- Datum: x right from the centre, y back from the bulkhead's front, z up from the bench.
- The part ties a 1.9 mm steel bulkhead, 196 mm wide at its foot and fixed only at the floor (z 19), to the rear panel. A hand pushes the front with up to 30 N at z 312.
- Bulkhead: rear face at y 1.9, M4 studs at x 88.5, z 220, 295 and 370. Fascia screws with 8 mm heads at x 87, z 152 and 186 must stay reachable.
- Rear panel: inner face at y 376.1, 4.5 mm holes at the same x and z.
- It also carries, on its left side, a 200 x 170 mm pulse board centred at y 155, z 295, and a 70 x 100 mm charger (0.38 kg) centred at y 315, z 295.
- Their cables rise from the floor and need tying from z 110 upward. The display's USB cable climbs the same side at y 45 and needs tying at z 150, 250 and 350.
- The cover's inner wall is at x 100. Closer in are the upper fascia's lip, whose inner face is at x 96.2 from y 0 to 10 above z 170, and what passes the part as the cover is lowered: the cover's bottom flange, which reaches in to x 83.5 from y 14 to 305, the hood's rib, to x 92.5 from y 12 to 15, and the cover's earth stud, to x 88 at y 330.
- Needed: 100 a year, earthed.

Left alone, the bulkhead would bend about 11 mm at dock height: F L³/3EI with 30 N, L 293 mm and an unbroken section of 196 x 1.9 mm. The spine links it to the rear panel, so both resist the push.

It is one sheet of 1.9 mm steel, laser-cut, bent twice and zinc-plated, which keeps it conductive for earthing.

- **Flanges.** Each is 180 mm high with three fixings over 150 mm. A single fixing would let the sheets tilt about it. Both flanges turn right, so the left face stays flat and the fixings can be reached from the open side.
- **Web.** It runs the full 374 mm between the two sheets. Board and charger fit side by side with 25 mm between them.
- **Apron.** Below z 205 the flanges end, because the front one would cover the fascia screws at z 186 and 152. The web alone continues down to z 95, with slots for cable ties.
- **Holes.** Seven take the board's standoffs, four the charger's screws and one an earth stud.

The part in build123d (millimetres):

```python
"""Spine."""

from build123d import *

RIGHT = (1, 0, 0)
FRONT = (0, -1, 0)
CUT = Mode.SUBTRACT


def grid(dx, dy, x=0, y=0):
    """The four corners of a dx by dy pattern about x, y."""
    return [(x + i * dx / 2, y + j * dy / 2) for j in (-1, 1) for i in (-1, 1)]


def facing(x, z, y=0):
    """A place whose z points out of the front and whose y points up."""
    return Plane((x, y, z), RIGHT, FRONT).location


HALF = 101.5
CLINCH_HOLE = {3: 4.2, 4: 5.4}
STANDOFF_HOLE = {3: 4.2, 5: 7.1}
SHEET = 1.9
BEND_R = 2
REAR = 378
SPINE_EARTH = (355, 275)
SPINE_X, SPINE_Z, SPINE_H, SPINE_EDGE, SPINE_APRON = 77, 295, 180, 95.5, 110
SPINE_SCREWS = [(SPINE_EDGE - 7, SPINE_Z + dz) for dz in (-75, 0, 75)]
CHARGER_Y = 315
CHARGER_HOLES = grid(58, 88)
PULSE_Y = 155
PULSE_HOLES = grid(188, 158) + [(0, -79), (0, 79), (-94, -2)]
SPINE_TIES = {"USB": [(45, 150), (45, 250), (45, 350)], "pulse": [(190, 110), (235, 185)], "charger": [(265, 110), (330, 195)]}


def bent(points, t, radii):
    """The section of a sheet whose outside runs through points, turning left, with these outside radii."""
    with BuildSketch() as section:
        with BuildLine():
            FilletPolyline(*points, radius=radii)
            offset(amount=t, side=Side.LEFT)
        make_face()
    return section.sketch


def tie_slots(places):
    """Pairs of slots with a bridge for a cable tie between them."""
    with BuildSketch() as slots:
        with Locations(places), GridLocations(7, 0, 2, 1):
            SlotOverall(7, 2.5, rotation=90)
    return slots.sketch


with BuildPart() as spine:
    with BuildSketch(Plane.XY.offset(SPINE_Z + SPINE_H / 2)):
        add(bent([(SPINE_EDGE, REAR - SHEET), (SPINE_X, REAR - SHEET), (SPINE_X, SHEET), (SPINE_EDGE, SHEET)], SHEET, BEND_R + SHEET))
    extrude(amount=-SPINE_H - SPINE_APRON)
    with BuildSketch(Plane.YZ):  # below the flanges hangs an apron, to which the wiring is tied
        with Locations([(y, SPINE_Z - SPINE_H / 2) for y in (0, REAR)]):
            RectangleRounded(36, 2 * SPINE_APRON, 4, align=(Align.CENTER, Align.MAX))
    extrude(amount=HALF, mode=CUT)
    with BuildSketch(Plane.YZ.offset(SPINE_X)):
        with Locations([(PULSE_Y - x, SPINE_Z + y) for x, y in PULSE_HOLES]):
            Circle(STANDOFF_HOLE[3] / 2)
        with Locations((CHARGER_Y, SPINE_Z)), Locations(CHARGER_HOLES):
            Circle(1.7)
        with Locations(SPINE_EARTH):
            Circle(2)
        add(tie_slots(sum(SPINE_TIES.values(), [])))
    extrude(amount=SHEET, mode=CUT)
    for y, d in ((SHEET, 4.5), (REAR - SHEET, CLINCH_HOLE[4])):
        with Locations([facing(x, z, y) for x, z in SPINE_SCREWS]):
            Hole(d / 2, 3)

result = spine.part
```
